This piece joins the left end of a gantry's travelling bridge to its rail and carries the travel drive. 20 a year.

Datum: x from the rail's axis, positive outward; y along the rail from the lifting axis.
- **Below:** two guide blocks at y = ±280, each 100 mm wide and 112 mm long, with four M10 threads, 62 mm along by 82 mm across.
- **Above:** the bridge's flat foot, over x = ±115 and y = -300 to 285. Its two girders press at y = -250 and 235 with 3.5 kN each. This side alone fixes the bridge's position.
- **Drive:** a gear unit on a 220 × 145 mm plate stands on top, with its axis at x = -138, y = 375. Its 90 mm nose reaches 10 mm down into this piece, its 70 mm pinion goes in through the same opening, and the whole shifts 8 mm across to set the backlash. A screw in a 20 × 70 mm lug, which stands on top at x = 5, y = 375 on two M8 screws, does the shifting. The pinion pushes with up to 4.2 kN.
- A sheet guard round the pinion hangs on the inner edge, by two M6 screws at y = 313 and 437.
- A travel switch hangs on the outer side at y = 0.
- A closing plate for the bellows, 6 mm thick, hangs on each end. At the end of the travel a shock absorber strikes it with 11 kN; the absorber's 35 mm button is centred on x = 0, 1 mm above this piece's underside.

One flat plate can carry all of this, so I cut it by laser from S235 and grind it, because the guide blocks need a true seat.

The girders stand within 45 mm of the block centres, so bending is small: 3.5 kN × 45 mm on a 250 × 24 mm section is about 7 MPa. The screws set the 24 mm thickness. The block screws' heads are sunk 11 mm, as the bridge's foot lies over some of them, and 13 mm stays under the heads. The M12 threads for the foot get two diameters of depth. Two 12 mm dowel holes locate the bridge.

The plate runs from y = -349, just past the front block, to 459, just past the drive's plate. A wing reaches 240 mm inward around the drive. Its 110 mm bore leaves the 90 mm nose room to shift. A small ear on the outer edge takes the travel switch. Threads in the ends hold the closing plates. The end faces back them against the absorbers. The button's axis lies only 1 mm above the lower edge, so the 11 kN gather there: on a strip 35 mm wide and 3 mm high, with the pressure falling to nothing at its top, the edge bears 2 × 11 kN / 105 mm², or about 210 MPa. S235 of this thickness yields at 225 MPa, so the edge holds, but with little to spare.

CAD program (CadQuery, mm):

```python
"""Left saddle. Outward is -x on the finished solid, opposite to the brief; constants such as SADDLE_X, RACK_X and LUG_X still count outward as positive. z starts at the underside."""

import math
import cadquery as cq

LEFT = -1
FRONT = (0, -1, 0)
BACK = (0, 1, 0)
WEST = (-1, 0, 0)


def both(half, middle=0):
    return middle - half, middle + half


def row(count, pitch, middle=0):
    return tuple(middle + pitch * (k - (count - 1) / 2) for k in range(count))


def grid(xs, ys):
    """Every point with one of these x and y; each is a number or a tuple."""
    xs, ys = (v if isinstance(v, tuple) else (v,) for v in (xs, ys))
    return [(x, y) for x in xs for y in ys]


PITCH = {6: 1, 8: 1.25}
TAP_DRILL = {6: 5, 8: 6.8}
CLEAR = {10: 11}
COUNTERBORE = {10: 18}
DOWEL = 12
DOWEL_SEAT = 13
GUIDE_35 = dict(bx=62, by=82)
TEETH = 20
TOOTH_PITCH = 10
PINION_R = TEETH * TOOTH_PITCH / (2 * math.pi)
RACK_X = -106
PINION_X = RACK_X - PINION_R
SADDLE_T, SADDLE_X, SADDLE_Y, SADDLE_WING, SADDLE_EAR = 24, (-110, 140), (-349, 459), (-240, 300), (150, 40, 70)
SADDLE_BLOCKS = both(280)
MOTOR_Y = 375
SADDLE_BORE = 110
SADDLE_END_HOLES = grid(both(55), 0)
MOTOR_SLOTS = grid(both(82), both(45))  # beside the reducer's flange, in reach of a straight socket
GUARD_HOLES = grid(both(62), 0)
LUG_X = 5
LUG_HOLES = grid(0, both(23))
SWITCH_PLATE_HOLES = grid(both(18), 0)
GIRDER_Y = (-250, 235)
BRIDGE_MID = sum(GIRDER_Y) / 2
SHOE_HOLES, SHOE_DOWELS = grid(both(85), row(3, 135)), [(85, 68), (-85, -68)]


def tapped_blind(body, origin, along, normal, points, m, depth):
    face = cq.Workplane(cq.Plane(origin, along, normal))
    return (
        body.copyWorkplane(face)
        .pushPoints(points)
        .cboreHole(TAP_DRILL[m], m, depth, depth + 3 * PITCH[m])
    )


def block_holes(guide):
    return grid(both(guide["bx"] / 2), both(guide["by"] / 2))


side = LEFT

(inner, outer), (front, rear), (wing_x, wing_y) = SADDLE_X, SADDLE_Y, SADDLE_WING
ear_x, ear_top, ear_root = SADDLE_EAR
ear = [(outer, -ear_root), (ear_x, -ear_top), (ear_x, ear_top), (outer, ear_root)]  # for the travel switch
outline = [(inner, front), (outer, front), *ear, (outer, rear), (wing_x, rear), (wing_x, wing_y), (inner, wing_y - 110)]


def top(points, dx=0, dy=0):
    return [(side * (x + dx), y + dy) for x, y in points]


plate = (
    cq.Workplane("XY")
    .polyline(top(outline))
    .close()
    .extrude(SADDLE_T)
    .edges("|Z")
    .fillet(12)
)

plate = (
    plate.copyWorkplane(cq.Workplane("XY", origin=(0, 0, SADDLE_T)))
    .pushPoints(top([(PINION_X, MOTOR_Y)]))
    .hole(SADDLE_BORE)
    .pushPoints([(y, at + x) for at in SADDLE_BLOCKS for x, y in block_holes(GUIDE_35)])
    .cboreHole(CLEAR[10], COUNTERBORE[10], 11)
    .pushPoints(top(SHOE_HOLES, dy=BRIDGE_MID))
    .hole(12)
    .pushPoints(top(MOTOR_SLOTS, PINION_X, MOTOR_Y))
    .hole(10)
    .pushPoints(top(LUG_HOLES, LUG_X, MOTOR_Y))
    .hole(8)
    .pushPoints([(x, y + BRIDGE_MID) for x, y in SHOE_DOWELS])
    .hole(DOWEL, DOWEL_SEAT + 1)
)

plate = tapped_blind(plate, (0, front, SADDLE_T / 2), (1, 0, 0), FRONT, SADDLE_END_HOLES, 8, 16)
plate = tapped_blind(plate, (0, rear, SADDLE_T / 2), (1, 0, 0), BACK, SADDLE_END_HOLES, 8, 16)
plate = tapped_blind(plate, (side * wing_x, MOTOR_Y, SADDLE_T / 2), (0, 1, 0), (-side, 0, 0), GUARD_HOLES, 6, 13)
plate = tapped_blind(plate, (side * ear_x, 0, SADDLE_T / 2), (0, 1, 0), WEST, SWITCH_PLATE_HOLES, 6, 12)

result = plate
```
